Wanted: the moving contact of a 32 A, 10 kA breaker.

Datum: the main axle, contacts open; x up, y forward, z 0 at mid-thickness.

- Driving pin: 2 mm, at (1.7, 9.8). The lever turns on it.
- Main axle: 2 mm; the open lever rests on it. Once the contacts touch, the pin moves on and the lever must lift off the axle by up to 1.6 mm, square to the line between the two.
- Spring: 3 mm inside, 4.2 mm outside. It pushes toward +x at y 4.8, seated at x -0.6; shut, it gives 19 N, 5.5 mm from the pin.
- Fixed contact: silver composite, face at x 3.6, centred on y -17.7. Open gap at least 4 mm.
- Arc runner: crest at (-7.6, -22.8), rounded to a radius of 2.5 mm. The arc must pass on to it.
- Braid: 3.3 mm, welded to one side at (-1, -4).
- Striker: knocks the lever open at y -7.
- Plastic parts lie at z ±0.9.

4,000 operations, 500,000 breakers a year.

This lever carries the full current and presses the contact, so it is blanked from 1.5 mm copper and silver plated, which keeps the contact's resistance low. The thickness fits the 1.8 mm between its neighbours.

The pin has a round hole, the main axle a slot. Once the contacts touch, the lever lifts off the axle and the spring alone presses them. The contact lies about 28 mm from the pin and the spring 5.5 mm, so 19 N becomes 19 x 5.5 / 28 = 3.7 N.

The contact nose is rounded to 2.5 mm and stands 4.5 mm from the fixed contact when open. Beyond it the lever runs on to a tip about 1.5 mm from the runner's crest, where the arc can cross.

A 2.2 mm wide tab enters the spring and keeps it in place.

The neck below the braid is about 3.5 mm wide: 32 A / (3.5 x 1.5 mm²) = 6 A/mm². Webs round the pin's hole are 1.6 mm, more than the thickness, so they blank cleanly.

The part in build123d (millimetres):

```python
"""Contact lever."""

from build123d import *

X = Vector(1, 0, 0)
PLAY = 0.1


def polar(radius, angle):
    return X.rotate(Axis.Z, angle) * radius


AXLE_D = 2
ARM = 10
ARM_OFF = 80
EYE = polar(ARM, ARM_OFF)  # the driving pin, from the main axle
LEVER_T, SEAT, SLOT_ENDS = 1.5, Vector(-0.6, 4.8), [polar(shift, ARM_OFF - 90) for shift in (PLAY / 2, 1.6)]
LEVER = [(4.5, 12.5, 2.5), (-0.9, 12.5, 2.5), (-0.9, 7.4), (SEAT.X, 7.1), (SEAT.X, 5.9), (-2.4, 5.9, 0.7), (-2.4, 3.7, 0.7), (SEAT.X, 3.7), (SEAT.X, 2.5),
         (-2.7, 2.5, 1.5), (-2.7, -7, 4), (-6, -13.5, 4), (-5, -18, 3), (-6.6, -21.6, 0.7), (-4.6, -22, 0.7), (-0.5, -18.2, 2.5), (-2, -13.8, 2),
         (-0.2, -10.4, 4), (1.7, -4.4, 1.5), (4.4, -0.8, 4)]


def outline(points):
    """A face from corners, rounded where they have a radius."""
    with BuildSketch() as sketch:
        Polygon(*[tuple(p)[:2] for p in points], align=None)
        for x, y, radius in (p for p in points if isinstance(p, tuple) and len(p) == 3):
            fillet(sketch.vertices().sort_by_distance((x, y))[0], radius)
    return sketch.face()


def disc(at, radius):
    return Face(Wire.make_circle(radius)).moved(Pos(at))


with BuildPart() as part:
    with BuildSketch():
        add(outline(LEVER))
        add(disc(EYE, (AXLE_D + PLAY) / 2), mode=Mode.SUBTRACT)
        SlotArc(Edge.make_line(*SLOT_ENDS), AXLE_D + PLAY, mode=Mode.SUBTRACT)  # lifts off the main axle once the contacts touch
    extrude(amount=LEVER_T / 2, both=True)

result = part.part
```
